- Carries the inner foot of a lift gearbox housing on a robot's welded steel chassis.
- Datum: the chassis base plate's top, and the vertical axis of the foot's 6 mm dowel.
- Upright chassis plates stand 52 mm ahead of the dowel and 48 mm behind it.
- The foot is 19 mm wide and reaches 46 mm ahead and 41.5 mm behind. Its underside lies 37 mm above the base plate.
- M8 screws 35 mm ahead and behind reach 16 mm below the foot; the dowel reaches 7 mm.
- Load: 2.4 kN upward and 0.9 kN forward from the gears, 52 mm above the foot, and 103 N m of reducer torque that tips the foot forward too.
- The foot must lie level with a second one on a neighbouring rail. The chassis is machined after welding, from above only.
- 300 a year.

The foot needs a level, threaded seat that survives welding, so I weld in a solid bar and finish its top afterwards. A 40 x 20 mm flat bar in S355, sawn to 100 mm, fills the gap between the two upright plates.

The top is milled down 3 mm to the 37 mm level, in the same set-up as the other rail. The seat is 89.5 mm long, so the foot has 1 mm to spare at each end.

The 20 mm width backs the whole foot and leaves 6 mm of steel beside each M8 thread. The forward push adds 0.9 kN x 52 mm = 47 N m to the torque. The worse screw takes half the lift, 1.2 kN, plus 150 N m / 70 mm = 2.1 kN. That is 3.3 kN on 36.6 mm², or 90 MPa. The threads are 22 mm deep for the 16 mm of screw. The dowel hole is 5.98 mm, a press fit, and 9 mm deep.

The model, in build123d:

```python
"""Stub rail. The front is at -x; the dowel's axis is at x = -248, y = 0, and the base plate's top at z = -20."""

from build123d import *

def grid(dx, dy, x=0, y=0):
    """Two or four points, dx and dy apart, about x, y."""
    return sorted({(x + i * dx / 2, y + j * dy / 2) for i in (-1, 1) for j in (-1, 1)})


def level(points, z):
    return [(x, y, z) for x, y in points]


T8 = 7.94
PITCH = {3: 0.5, 4: 0.7, 5: 0.8, 6: 1, 8: 1.25, 10: 1.5, 12: 1.75}  # ISO 261
RAIL_W = 20
RAIL_H = 40
RAIL_ENDS = (-300, 327)
RAIL_SEAT = 3
LOW_RIB_X = -196
DOWEL = (6, 14)
DOWEL_PRESS = 5.98
CHAIN_PITCH = 15.875
CHAIN_SPAN = 18
SHAFT_X = (-158, -158 + CHAIN_SPAN * CHAIN_PITCH)
BLOCK_W = 96
TAKE_UP = 5
TAKE_UP_W = 118
LIFT_MODULE = 2.5
LIFT_PINION = 18
LIFT_GEAR = 54
LIFT_X = SHAFT_X[0] - LIFT_MODULE * (LIFT_PINION + LIFT_GEAR) / 2
HOUSING_X = (-46, 41.5)
HOUSING_SCREW = 35
HOUSING_SCREWS, STUB_ENDS = grid(2 * HOUSING_SCREW, 0, LIFT_X), (RAIL_ENDS[0], LOW_RIB_X - T8 / 2)
BLOCK_SEATS = [(LIFT_X + HOUSING_X[0] - 1, SHAFT_X[0] + BLOCK_W / 2), (SHAFT_X[1] - TAKE_UP_W / 2, SHAFT_X[1] + TAKE_UP_W / 2 + TAKE_UP)]  # on the neighbouring rail; the stub's seat starts at the same x as the first
STUB_SEATS = [(BLOCK_SEATS[0][0], LIFT_X + HOUSING_X[1] + 1)]
UP = (Align.CENTER, Align.CENTER, Align.MIN)
Z = Vector(0, 0, 1)
CUT = Mode.SUBTRACT


def block(x0, x1, y0, y1, z0, z1, mode=Mode.ADD):
    with Locations(((x0 + x1) / 2, (y0 + y1) / 2, (z0 + z1) / 2)):
        Box(abs(x1 - x0), abs(y1 - y0), abs(z1 - z0), mode=mode)


def bosses(points, d, length, way=Z, mode=Mode.ADD):
    with Locations(*[Plane(origin=p, z_dir=way) for p in points]):
        Cylinder(d / 2, length, align=UP, mode=mode)


def holes(points, d, depth, way=-Z):
    bosses(points, d, depth, way, CUT)


def tap_drill(m):
    return round(m - PITCH[m] + 0.01, 1)


def tapped(points, m, depth, way=-Z):
    """Blind threads, drilled three pitches deeper."""
    holes(points, m, depth, way)
    holes(points, tap_drill(m), depth + 3 * PITCH[m], way)


def rail_bar(ends, seats, screws=()):
    """With the threads and the dowel's hole for a cheek of the lift housing."""
    top, floor = RAIL_H / 2, RAIL_H / 2 - RAIL_SEAT
    block(*ends, -RAIL_W / 2, RAIL_W / 2, -top, top)
    for seat in seats:
        block(*seat, -RAIL_W / 2, RAIL_W / 2, floor, top, CUT)
    tapped(level([*HOUSING_SCREWS, *screws], floor), 8, 22)
    holes([(LIFT_X, 0, floor)], DOWEL_PRESS, DOWEL[1] / 2 + 2)


with BuildPart() as p:
    rail_bar(STUB_ENDS, STUB_SEATS)

result = p.part
```
